Design the upright winding shaft of a strap reel, to be used in the rain. Heights in mm start at the underside of its bottom bush:
- bush, bore 20.5: 0 to 14
- recoil spring's 2 mm wire, crossing the axis: 15
- strap, 50 wide and 2 thick, centred at 294; its middle is folded through the shaft and holds a 6 mm pin
- loose disc above the strap, top face at 321.7; it must not ride up
- bracket, bore 20.5: 401 to 406, with a 20 mm set collar below
- ratchet wheel, with flats 16.3 apart in its 20.4 bore: 412.3 to 418.3
- upper set collar, which carries the shaft: 421.8 to 435.8

Wheel and collar are fitted from above. The wheel brings 30 Nm, and the strap pulls sideways with up to 600 N. Spring and shaft must come apart by lifting. 2,000 a year.

The bores call for 20 mm bar. At 30 Nm the full section sees only 19 MPa, but the strap's slot splits it into two thin halves that must carry torque and side pull together. So I use 42CrMo4 bright bar, bought quenched and tempered, which needs no heat treatment afterwards.

The strap's slot is 52 x 6 mm. The doubled strap is 4 mm thick and passes; with the pin in its fold it is 10 mm and can't pull through. The slot's edges are chamfered 2.5 mm on both sides, so they don't cut the webbing and the fold can sink in.

A second 6 mm slot, open at the foot, drops over the spring's wire. Two flats, 16 mm apart, run from the wheel's seat to the top, so the wheel slides on from above. A 3.2 mm cross hole takes a split pin over the disc. The 437 mm bar is sawn, chamfered 2 mm at its foot, milled and zinc plated.

CAD program (CadQuery, mm):

```python
"""Shaft. The brief's heights start at Z = 521 (FOOT_Z), the underside of the bottom bush and the shaft's foot."""

import cadquery as cq

PLATE_T = 5
THIN_T = 4
COTTER_HOLE = 3.2
SHAFT_D = 20
SHAFT_FLATS = 16
SHAFT_SLOT = 6
LOWER_Z = 517
UPPER_Z = 927
BUSH_L = 14
SHAFT_LEAD = 2
SLOT_CHAMFER = 2.5
STRAP_W = 50
STRAP_Z = 815
DISC_T = 2
RECOIL_WIRE = 2
RATCHET_T = 6
CARRIER_T = 3
COLLAR_L = 14
THRUST_T = 3
POST_L = RATCHET_T + 0.6
DISC_GAP = STRAP_W + 1.4
HOUSING_TOP = STRAP_Z - DISC_GAP / 2 - DISC_T
DISC_Z = (HOUSING_TOP, STRAP_Z + DISC_GAP / 2)
DISC_PIN_Z = DISC_Z[1] + DISC_T + COTTER_HOLE / 2
CARRIER_Z = (UPPER_Z + THRUST_T, UPPER_Z + THRUST_T + CARRIER_T + POST_L)
RATCHET_Z = CARRIER_Z[0] + CARRIER_T + 0.3
COLLAR_Z = (UPPER_Z - PLATE_T - COLLAR_L - 0.3, CARRIER_Z[1] + CARRIER_T + 0.2)
SHAFT_TOP = COLLAR_Z[1] + COLLAR_L + 1
FOOT_Z = LOWER_Z + THIN_T  # the shaft hangs from its upper collar, and ends here
TANG_Z = FOOT_Z + BUSH_L + RECOIL_WIRE / 2
STRAP_SLOT_L = STRAP_W + 2
SIDES = (-1, 1)


def slots(x):
    """The outlines of both slots, on a plane along the shaft at x."""
    return (
        cq.Workplane("YZ", origin=(x, 0, 0))
        .moveTo(0, STRAP_Z)
        .slot2D(STRAP_SLOT_L, SHAFT_SLOT, 90)  # for the strap's bight
        .moveTo(0, FOOT_Z)
        .slot2D(2 * (TANG_Z - FOOT_Z) + SHAFT_SLOT, SHAFT_SLOT, 90)  # for the spring's tang
    )


part = (
    cq.Workplane("XY", origin=(0, 0, FOOT_Z))
    .circle(SHAFT_D / 2)
    .extrude(SHAFT_TOP - FOOT_Z)
    .faces("<Z")
    .edges()
    .chamfer(SHAFT_LEAD)
)
part = part.cut(slots(0).extrude(SHAFT_D, both=True))

# both slots are chamfered on both sides
slot_chamfers = slots(SHAFT_D / 2 - SLOT_CHAMFER).extrude(SLOT_CHAMFER + 1, taper=-45)
part = part.cut(slot_chamfers).cut(slot_chamfers.mirror("YZ"))

pin_hole = (
    cq.Workplane("YZ")
    .moveTo(0, DISC_PIN_Z)
    .circle(COTTER_HOLE / 2)
    .extrude(SHAFT_D, both=True)
)
flats = (
    cq.Workplane("YZ")
    .pushPoints([(side * (SHAFT_FLATS / 2 + 4), SHAFT_TOP) for side in SIDES])
    .slot2D(2 * (SHAFT_TOP - RATCHET_Z) + 8, 8, 90)  # flats for the ratchet wheel
    .extrude(SHAFT_D, both=True)
)
part = part.cut(pin_hole).cut(flats)

result = part
```
